The roof of a training quadcopter's body carries the battery and closes the frame above the electronics. From the frame centre, nose towards -y, M3 screws fix it to standoffs at (±15, ±25.5) and (±16, 72.5) and to two camera-cage sides at (±13.6, -71) and (±13.6, -51); a flight camera between those sides looks forwards and upwards, and an aerial mount rises behind the tail from y = 75 over the middle 11 mm. The battery, on a 15 mm strap, presses with up to 20 N anywhere behind y = -10, and 500 plates a year must be light, cheap and non-conducting.

The longest unsupported stretch is the 51 mm between the front and middle standoffs. Its weakest section lies 18 mm behind the front pair, where two windows and a small lead hole leave about 16 mm of width. With the battery's 20 N there, the moment is 20 × 18 × 33/51 = 233 N·mm, so a 2 mm plate sees 233 / (16 × 2²/6) ≈ 22 MPa. Phenolic laminate carries that, insulates and is cheap, and routing needs no tooling.

The strap passes two slots of 16 x 3.5 mm at y = 42, in the rear bay. Windows elsewhere take out weight but leave material round the ten screw holes, and the outline widens at the standoffs.

Between the front screws the nose is hollowed out, so that the camera can look upwards. At the tail the middle of the edge stops at y = 73.5, which leaves 1.5 mm before the aerial mount.

CAD program (FreeCAD, mm):

```python
"""Top plate."""

import math

import FreeCAD as App
import Part
from FreeCAD import Vector

M3_CLEAR = 3.2
PLATE_T = 2
POST = (15, 25.5)
TAIL_POST = (16, 72.5)
CAGE_T = 6
CAMERA_WIDTH, CAMERA_PLAY = 19, 0.2  # standard micro camera
SHIM_T = 1  # one a side; one is left out for a 20 mm camera
CAGE_X = (CAMERA_WIDTH + CAMERA_PLAY + CAGE_T) / 2 + SHIM_T
NOSE = (CAGE_X, -71)
CAGE_REAR = (CAGE_X, -51)
TOP_OUTLINE = [
    (0, -62.5, 11), (12, -75, 3), (17.5, -75, 3.5), (18.5, -50, 150), (18.5, -23, 25), (14.5, -7, 50), (15, 17.5, 12), (19, 23, 4),
    (19, 28, 4), (15.5, 33, 10), (15, 55, 100), (15.5, 66, 8), (19.5, 70, 3.5), (19.5, 76.5, 3.5), (12.5, 76, 4), (8, 73.5, 8)]
TOP_WINDOW = [(3, -20, 1.5), (9.5, -20, 1.5), (9, 0, 1.5), (3, -9, 3)]
TOP_NOSE_WINDOW = [(7.5, -59, 3), (9, -29, 3)]
TOP_LEAD_HOLE_Y = -7.5
DECK_WINDOWS = [  # under the battery
    [(3, 3.5, 1.5), (10, 13, 6), (9.5, 26.5, 3), (3, 24, 3.5)],
    [(2.5, 60.5, 4), (9.5, 51.5, 1.5), (9.5, 69.5, 1.5), (2.5, 68.5, 1.5)]]
STRAP_SLOT_AT, STRAP_SLOT_SIZE = (8, 42), (16, 3.5)  # for a 15 mm strap


def outline(corners):
    """A face through corners (x, y, radius)."""
    points = [Vector(x, y, 0) for x, y, _ in corners]
    arcs = []
    for i, (_, _, radius) in enumerate(corners):
        corner = points[i]
        back = (points[i - 1] - corner).normalize()
        ahead = (points[(i + 1) % len(points)] - corner).normalize()
        half_angle = back.getAngle(ahead) / 2
        setback = radius / math.tan(half_angle)
        middle = (back + ahead).normalize() * (radius / math.sin(half_angle) - radius)
        arcs.append((corner + back * setback, corner + middle, corner + ahead * setback))
    edges = []
    for i, arc in enumerate(arcs):
        edges.append(Part.Arc(*arc).toShape())
        edges.append(Part.LineSegment(arc[2], arcs[(i + 1) % len(arcs)][0]).toShape())
    return Part.Face(Part.Wire(edges))


def slot(x, y, length, width):
    """A face of a round-ended slot along y, centred on (x, y)."""
    r = width / 2
    low, high = y - length / 2 + r, y + length / 2 - r
    return Part.Face(Part.Wire([
        Part.LineSegment(Vector(x + r, low, 0), Vector(x + r, high, 0)).toShape(),
        Part.Arc(Vector(x + r, high, 0), Vector(x, high + r, 0), Vector(x - r, high, 0)).toShape(),
        Part.LineSegment(Vector(x - r, high, 0), Vector(x - r, low, 0)).toShape(),
        Part.Arc(Vector(x - r, low, 0), Vector(x, low - r, 0), Vector(x + r, low, 0)).toShape()]))


def left(corners):
    return [(-x, *rest) for x, *rest in corners[::-1]]


def whole(half):
    """Both halves of an outline that is symmetric about x = 0."""
    return half + [c for c in left(half) if c[0]]


def pair(*places):
    return [(s * x, y) for x, y in places for s in (1, -1)]


def four(place):
    return pair(place, (place[0], -place[1]))


def deck_windows():
    faces = []
    for window in DECK_WINDOWS:
        faces += [outline(window), outline(left(window))]
    for x, y in pair(STRAP_SLOT_AT):
        faces.append(slot(x, y, *STRAP_SLOT_SIZE))
    return faces


up = Vector(0, 0, PLATE_T)
plate = outline(whole(TOP_OUTLINE)).extrude(up)
windows = [outline(TOP_WINDOW), outline(left(TOP_WINDOW)), outline(whole(TOP_NOSE_WINDOW))] + deck_windows()
holes = four(POST) + pair(TAIL_POST, NOSE, CAGE_REAR) + [(0, TOP_LEAD_HOLE_Y)]
plate = plate.cut(
    [window.extrude(up) for window in windows]
    + [Part.makeCylinder(M3_CLEAR / 2, PLATE_T, Vector(x, y, 0)) for x, y in holes])

result = plate
Part.show(result)
```
